- Clamps one side of a height-adjustable lamp carrier to its post, from the far side. A separate half clamps from the near side.
- Datum: the middle one of three M8 bolts through the post, 50 apart, one above the other.
- Three more M8 bolts go through the carrier's frame tube, 57 mm toward the carrier's middle at the same heights.
- Post 60 × 60 and frame tube 50 × 60 stand side by side with their faces level. The post's edge is 30 mm beyond the datum.
- The post bolts are turned from the near side only, so this side must hold their threads.
- The posts' spacing may be up to 4 mm too wide.
- With the three post bolts out and the frame's bolts still in, the saddle must stand on a 12 mm pin collar, 100 mm below the datum.
- Bolt pull 12.5 kN each; resting load 118 N.
- Outdoors. One per rover, 40 a year.

This bracket ties two tubes together with six bolts, so it is 4 mm mild steel, which also takes weld nuts. It is laser cut and folded once, and painted against rust after the nuts are welded on, with their threads masked.

The plate is 130 mm high and 110 wide and covers both bolt rows. A 90° flange wraps round the inner side of the frame tube. It stops 0.5 mm short of the tubes' middle, so it can't meet the opposite half before the plates seat.

The three post holes are 10.5 mm, for the pilots of M8 weld nuts. The holes at the frame's bolts are slots with 4 mm of travel, which take up the error in the posts' spacing.

A foot 44 mm wide reaches 94 mm below the datum. That is the pin's 100 mm less the collar's 6 mm radius, so the bolt holes line up when the foot stands on the collar. The corners on the post's side are rounded by 10 mm.

CAD program (OpenSCAD, mm):

```openscad
/* Rear far saddle, drawn upside down: its foot points up, toward +Z. The datum bolt's axis is at x = 430, z = 0; x = 0 is the carrier's middle, and y = 0 the tubes' middle. */

$fn = 96;
eps = 0.01;

HEAVY = 4;
CLEAR_8 = 9;  // ISO 273 clearance hole
POST = 60;
POST_X = 430;
POST_PITCH = 50;
POST_IN = POST_X - POST / 2;
REST_COLLAR = [12, 8];
REST_DROP = 2 * POST_PITCH;
RING_X = 398;
RING_W = 50;
STILE_X = RING_X - RING_W / 2;
SADDLE_X = [338, 448];
SADDLE_H = 130;
SADDLE_SLOT = 4;
SADDLE_R = 10;
WELD_NUT_HOLE = 10.5;
FOOT_X = POST_IN + 4;
FOOT_DROP = REST_DROP - REST_COLLAR[0] / 2;  // the far halves stand on the rest pins

LOCK_Z = [-POST_PITCH, 0, POST_PITCH];
CHEEK_Y = POST / 2;

inner = SADDLE_X[0];
outer = SADDLE_X[1];
y = CHEEK_Y + HEAVY;

function arc(centre, r, from, to, steps = $fn / 4) =
    [for (k = [0:steps]) let (a = from + (to - from) * k / steps) centre + r * [cos(a), sin(a)]];

module slot(a, b, wide) {
    hull() {
        translate(a) circle(d = wide);
        translate(b) circle(d = wide);
    }
}

// The section of bent sheet, seen along z; it runs on past the outer edge.
module folded(t, r) {
    bend = [inner + r + t, -y + r + t];
    polygon(concat(
        [[inner, -0.5]],
        arc(bend, r + t, 180, 270),
        [[outer + eps, -y], [outer + eps, -y + t]],
        arc(bend, r, 270, 180),
        [[inner + t, -0.5]]
    ));
}

// The saddle's outline and holes, seen along y.
module elevation() {
    difference() {
        polygon(concat(
            [[inner - eps, -SADDLE_H / 2]],
            arc([outer - SADDLE_R, -SADDLE_H / 2 + SADDLE_R], SADDLE_R, -90, 0),
            arc([outer - SADDLE_R, FOOT_DROP - SADDLE_R], SADDLE_R, 0, 90),
            [[FOOT_X, FOOT_DROP], [FOOT_X, SADDLE_H / 2], [inner - eps, SADDLE_H / 2]]
        ));
        // the far half goes with the post, by its weld nuts, and has its slots at the ring's bolts
        for (z = LOCK_Z) {
            translate([POST_X, z]) circle(d = WELD_NUT_HOLE);
            slot([STILE_X - SADDLE_SLOT, z], [STILE_X, z], CLEAR_8);
        }
    }
}

// The ring, which is the carrier's frame, and the post lie between two of these. The U is deeper than the brake can fold: its halves stand 1 apart, and so seat on any tube.
module saddle() {
    intersection() {
        translate([0, 0, -SADDLE_H / 2 - eps])
            linear_extrude(SADDLE_H / 2 + FOOT_DROP + 2 * eps)
                folded(HEAVY, HEAVY);
        rotate([90, 0, 0])
            linear_extrude(y + eps)
                elevation();
    }
}

saddle();
```
